Each pump has six plate valves, so we need 30,000 seats a year. The seat lies on the floor of a 16 mm bore, 4.5 mm deep, with a hole of up to 9 mm in the middle of the floor. Heights count from that floor.

A steel disc, 12 mm across, closes on the seat at height 6.5 mm, about 29 times a second, and is then held down by 170 bar. A plastic cage stands on the seat at 4.5 mm. It fits round a 13 mm collar and holds on by catches 1 mm high that reach 0.3 mm inward. An O-ring 13.5 x 1.5, of 90 Shore A, must stop water from passing round the outside at full pulsing pressure. Water up to 85 °C, with detergent.

The closing face decides the material. The disc is pressed down by up to 17 MPa x 113 mm² = 1.92 kN, on the 49 mm² between the 9 mm bore and the disc's edge: 39 MPa, with a knock at every stroke. Stainless 420, turned, hardened to 50 HRC and ground, takes that and resists the water.

The outside is ground to 15.94 mm. That leaves only 0.03 mm round it, a gap that a 90 Shore ring can bridge without being forced in. The O-ring groove is 1.2 mm deep and squeezes the cord by 18%.

Above the 4.5 mm shoulder stands the collar. At its foot is a groove 1.1 mm wide, down to 12.2 mm, for the cage's catches, so seat and cage go in and come out as one cartridge. The flat top reaches 12.4 mm, just beyond the disc.

CAD program (CadQuery, mm):

```python
"""Valve seat."""

import cadquery as cq

GROOVE = 2.2
GROOVE_GAP = 1.2
SEAT_D, SEAT_BORE, SEAT_SHOULDER, SEAT_H, SEAT_LIP_D, SEAT_GROOVE = 16, 9, 4.5, 6.5, 13, 1.2
CATCH = 0.3
CATCH_H = 1
SNAP_GROOVE_D, SNAP_GROOVE_W = SEAT_LIP_D - 2 * CATCH - 0.2, CATCH_H + 0.1
SLIP = 0.06
SEAT_OUTSIDE = SEAT_D - SLIP


def grooved(r, start, width=GROOVE, depth=GROOVE_GAP):
    """The corners of an O-ring's groove in a radius r."""
    return [(r, start), (r - depth, start), (r - depth, start + width), (r, start + width)]


r, b, lip = SEAT_OUTSIDE / 2, SEAT_BORE / 2, SEAT_LIP_D / 2
seat = (
    cq.Workplane("XZ")
    .polyline([
        (b, 0), (r - 0.3, 0), (r, 0.3),
        *grooved(r, SEAT_GROOVE),
        (r, SEAT_SHOULDER),
        *grooved(lip, SEAT_SHOULDER, SNAP_GROOVE_W, lip - SNAP_GROOVE_D / 2)[1:],
        (lip, SEAT_H - 0.3), (lip - 0.3, SEAT_H), (b, SEAT_H),
    ])
    .close()
    .revolve(360, (0, 0), (0, 1))
)

result = seat
```
